Two moving parts of a clip-breaking mechanism, a swinging arm and a revolving cam, each need a fixed upright pivot standing on an aluminium plate 12 mm thick with a reamed 12 mm hole. The hub above is 23 mm long over its two flanged dry bushes, which have a 12.02 mm bore, and it must come off for service without moving the pivot. In the worse place the pivot takes about 240 N sideways and 10 N·m of bending at the plate's surface, some 30 times a minute over two shifts. With two in each machine, 300 are needed a year.

Dry bushes last only on a hard, smooth journal, so the pin is 420 stainless steel, turned oversize, hardened to 50 HRC and ground.

The lower 12 mm is ground to 12.03 mm and pressed into the plate, over its whole thickness. Above that the journal is 11.98 mm, which gives the bushes 0.04 mm of play and lets the hub slide on past no step.

Bending is greatest where the pin leaves the plate: 10,000 / 169 mm³ = 59 MPa, little for hardened steel even over millions of strokes.

The hub is held by a stock circlip in a groove 11.5 mm across and 1.1 mm wide. The groove begins 23.3 mm above the plate, so the hub keeps 0.3 mm of end float and can't bind. Another 2.5 mm of pin beyond the groove supports the ring, with a chamfer to lead the bushes on. The lower end is chamfered too, to start the press fit.

The model, in CadQuery:

```python
"""Pivot pin. Pressed in flush with the underside of its plate; z = 0 is the plate's top."""

import cadquery as cq

PLATE = 12
HUB_H = 21
PIVOT_D, BUSH_WALL, END_FLOAT = 12, 1, 0.3
PIVOT_L = HUB_H + 2 * BUSH_WALL + END_FLOAT
PIVOT_SEAT, PIVOT_JOURNAL, PIVOT_GROOVE = PIVOT_D + 0.03, PIVOT_D - 0.02, (11.5, 1.1)  # circlip DIN 471


def turned(*profile):
    """A piece of revolution about z from its (radius, z) corners."""
    return cq.Workplane("XZ").polyline(profile).close().revolve(360, (0, 0), (0, 1))


seat, r, groove, edge = PIVOT_SEAT / 2, PIVOT_JOURNAL / 2, PIVOT_GROOVE[0] / 2, PIVOT_L + PIVOT_GROOVE[1]

result = turned((0, -PLATE), (seat - 0.5, -PLATE), (seat, 1 - PLATE), (seat, 0), (r, 0), (r, PIVOT_L), (groove, PIVOT_L), (groove, edge),
                (r, edge), (r, edge + 1.5), (r - 0.5, edge + 2.5), (0, edge + 2.5))
```
